A plastic elbow is plugged into a washer pump through the wall of its housing and carries the spout; this part, fitted after it, keeps it plugged in and upright. Datum is the crossing of the elbow's axes: its upright tapers from 20 mm at that height to 19.5 mm at 22 mm, where the spout's hexagon begins, and its 13.2 mm spigot runs to the housing's flat outer wall, 22 mm away, behind which the pump has two posts for 3.5 mm screws, 17 mm to each side and 4.5 mm above. A push of 20 N on the spout, 0.63 m up, tips the elbow with 12.6 N m, and 0.3 bar in the 13.4 mm outlet drives it outward with 4 N. There is 27 mm of room to one side, the place is often under water-based cleaner, and 20,000 are required each year.

The elbow's round spigot could turn in the pump or slide out of it, so something has to hold the upright. This is an angle of 1.52 mm DC01, stamped in a progressive die and powder-coated against the cleaner.

- **Hole.** The level plate has a 19.9 mm hole round the upright, with about 0.15 mm a side before paint. Its top lies at 18 mm, 4 mm below the hexagon. A sideways push loads it with 12.6 / 0.0172 = 730 N in the plate's own plane, where sheet is stiff. High up it has the longest lever against tipping.
- **Slot.** The leg on the wall has a 13.4 mm slot, open below. The seat can therefore be lowered over an elbow that is already plugged in.
- **Screws.** Two 3.9 mm holes match the pump's posts, so the same two screws clamp seat, housing wall and pump.
- **Outline.** At 46 mm wide it keeps 4 mm of metal outside the screw holes and fits the 27 mm on the tight side.

How the screws hold in the plastic posts under a full push is to be tested.

CAD program (CadQuery, mm):

```python
"""Elbow seat."""

import cadquery as cq

G16 = 1.52
MOUNT_HOLE = 3.9
BOX_Y = 102
BOX_W = 144
SPOUT_Y = 8
PORT_Z = 9.5
PORT_D = 13.4
MOUNT_X = 17
MOUNT_Z = 14
STEADY_W, STEADY_TOP, STEADY_DOWN, STEADY_NOSE, STEADY_R, STEADY_HOLE = 46, 18, -6, -15, 14, 19.9
STEADY_WALL = BOX_Y - BOX_W / 2 - SPOUT_Y

# inner faces of the folded sheet
y, z = STEADY_WALL - G16, STEADY_TOP - G16

seat = (
    cq.Workplane("YZ")
    .polyline([
        (STEADY_NOSE, STEADY_TOP),
        (STEADY_WALL, STEADY_TOP),
        (STEADY_WALL, STEADY_DOWN),
        (y, STEADY_DOWN),
        (y, z),
        (STEADY_NOSE, z),
    ])
    .close()
    .extrude(STEADY_W / 2, both=True)
)

# bend, 1.5 * G16 at the centre line
seat = seat.edges(">Y and >Z").fillet(2 * G16)
seat = seat.edges(cq.selectors.NearestToPointSelector((0, y, z))).fillet(G16)

seat = seat.edges("|Z and <Y").fillet(STEADY_R)
seat = seat.faces(">Z").workplane(origin=(0, 0, STEADY_TOP)).hole(STEADY_HOLE)

wall = cq.Workplane("XZ", origin=(0, STEADY_WALL + G16, 0))
port = wall.center(0, STEADY_DOWN).slot2D(-2 * STEADY_DOWN + PORT_D, PORT_D, 90).extrude(3 * G16)
mounts = (
    wall.pushPoints([(x, MOUNT_Z - PORT_Z) for x in (-MOUNT_X, MOUNT_X)])
    .circle(MOUNT_HOLE / 2)
    .extrude(3 * G16)
)

result = seat.cut(port).cut(mounts)
```
